At the right end of a compressor cabinet a screwed upper panel sits above a lift-off lower one, and the lower panel's top edge needs something to seal and latch against. Measured from the upper panel's lower edge and the common outer face, the part joins that panel's lip, which is 25 mm wide, 650 mm long and centred, and whose back lies 28 mm in; the lower panel starts 3 mm below, its seal covers the strip from 7 to 28 mm below and is pressed at 28 mm in, and two cams, 232 mm to either side of the middle, rise to 6 mm below and bear at 29.5 mm in. The corner posts have lips in the same plane, 748 mm apart, the latches are worked by hand, and 300 rails a year are required.

Seal and cams meet this rail from opposite sides, 28 and 29.5 mm behind the outer face. Sheet of 1.5 mm fills exactly that space, so I make the rail from 1.5 mm DC01, laser-cut, folded once, welded to the upper panel's lip and powder-coated with it.

It hangs 28 mm below the panel's edge, as far as the seal reaches. The cams overlap it by 22 mm there. Above the edge it reaches up nearly 23 mm and lies flat on about 16 mm of the lip, enough for the welds. These keep to the lip's 650 mm; the rail's ends stand 46 mm past it.

A flat strip would bend between the two cams. The upper edge is therefore turned inward, to 15 mm deep overall. It lies well above the cams, which never rise past 6 mm below the panel's edge, and so doesn't hinder their swing.

The rail is 742 mm long and leaves 3 mm to each post's lip. It can go in between them with the panel, and the seal finds an almost unbroken seat in one plane.

The model, in CadQuery:

```python
"""Latch rail. An angle behind the upper panel's lower lip, for the lower panel's seal and cams.
x runs along the rail from its middle, y up from the upper panel's lower edge,
and z into the cabinet from the lip's back, 28 mm behind the outer face"""

import cadquery as cq

WIDTH = 1000
FRAME_T = 1.5
POST = 100
POST_LIP = 26
GAP = 3
SIDE_W = WIDTH - 2 * POST - 2 * GAP

half = SIDE_W / 2 - POST_LIP
outer = 22 + FRAME_T / 2
inner = 22 - FRAME_T / 2

# The section of the folded sheet; the inside radius is one thickness
rail = (
    cq.Workplane("YZ")
    .moveTo(-28, 0)
    .lineTo(outer - 2 * FRAME_T, 0)
    .tangentArcPoint((outer, 2 * FRAME_T), relative=False)
    .lineTo(outer, 15)
    .lineTo(inner, 15)
    .lineTo(inner, 2 * FRAME_T)
    .tangentArcPoint((inner - FRAME_T, FRAME_T), relative=False)
    .lineTo(-28, FRAME_T)
    .close()
    .extrude(half, both=True)
)

result = rail
```
